Two of these face each other on a coil winder's arbor, where they centre a bobbin with a round bore of 16 to 22 mm and turn it; that makes 4,000 a year. The arbor's rod is 10 mm across and 120 mm long from an 18 mm shoulder, with a flat 4 mm off its axis that begins 1 mm from that shoulder, and it must also hold a bobbin 60 mm wide and an 11 mm thumb nut with a 20 mm face. The nut presses with about 400 N, the drive's peak is 3.4 N m, friction on the bobbin is taken as 0.2, and the parts are slid on and off by hand for every coil.

A taper from 23.5 to 14.5 mm covers every bore asked for, with some room at both ends.

- Its half angle is 17.2 degrees. The nut is tightened at rest, so friction also resists the cones on their way into the bobbin. On a 16 mm bore the pair passes 2 x 0.2 x 400 N x 8 mm / (sin 17.2° + 0.2 x cos 17.2°) = 2.6 N m, against a peak of 3.4, so it slips. A slimmer taper is no cure: it would have to be about 10 degrees, and below 11 degrees it would stick in the bobbin. Before the cones are made, the nut must be changed to press with 550 N, which passes 3.6 N m; a rim 33 mm across instead of 23.5 gives that for the same pull of the fingers. Slippery bobbins have to be tested.
- The 10.1 mm bore slides on the rod, and its broached flat takes the drive, so the cone cannot turn the nut.
- A 13 mm countersink in the base clears the first millimetre of rod, which is still round, so the cone seats on the shoulder.
- On a 22 mm bore each tip reaches 12 mm inside, so bobbins under 24 mm wide are not gripped. I accept that.

It is turned from free-cutting bar and blackened.

The part in FreeCAD (millimetres):

```python
"""Cone. Two of them centre a bobbin with a bore of 15 to 23; it may be up to 68 wide on the smallest bore, 94 on the largest."""

import FreeCAD as App
import Part
from FreeCAD import Vector

FLAT_DEPTH = 1
ARBOR_D = 10
CONE_SINK_D = 13
CONE_BORE = ARBOR_D + 0.1
CONE_D, CONE_TIP_D, CONE_L, CONE_LAND = 23.5, 14.5, 21, 6.5


def cone_bore():
    """Round, with a flat for the arbor's."""
    bore = Part.makeCylinder(CONE_BORE / 2, CONE_L)
    flat = Part.makeBox(2 * FLAT_DEPTH, CONE_BORE, CONE_L, Vector(CONE_BORE / 2 - FLAT_DEPTH, -CONE_BORE / 2, 0))
    return bore.cut(flat)


land = Part.makeCylinder(CONE_D / 2, CONE_LAND)
taper = Part.makeCone(CONE_D / 2, CONE_TIP_D / 2, CONE_L - CONE_LAND, Vector(0, 0, CONE_LAND))
cone = land.fuse(taper).removeSplitter()
rims = sorted([e for e in cone.Edges if isinstance(e.Curve, Part.Circle)], key=lambda e: e.CenterOfMass.z)
cone = cone.makeChamfer(0.4, [rims[0], rims[-1]])
cone = cone.cut(cone_bore())
cone = cone.cut(Part.makeCone(CONE_SINK_D / 2, 0, CONE_SINK_D / 2))

result = cone
Part.show(result)
```
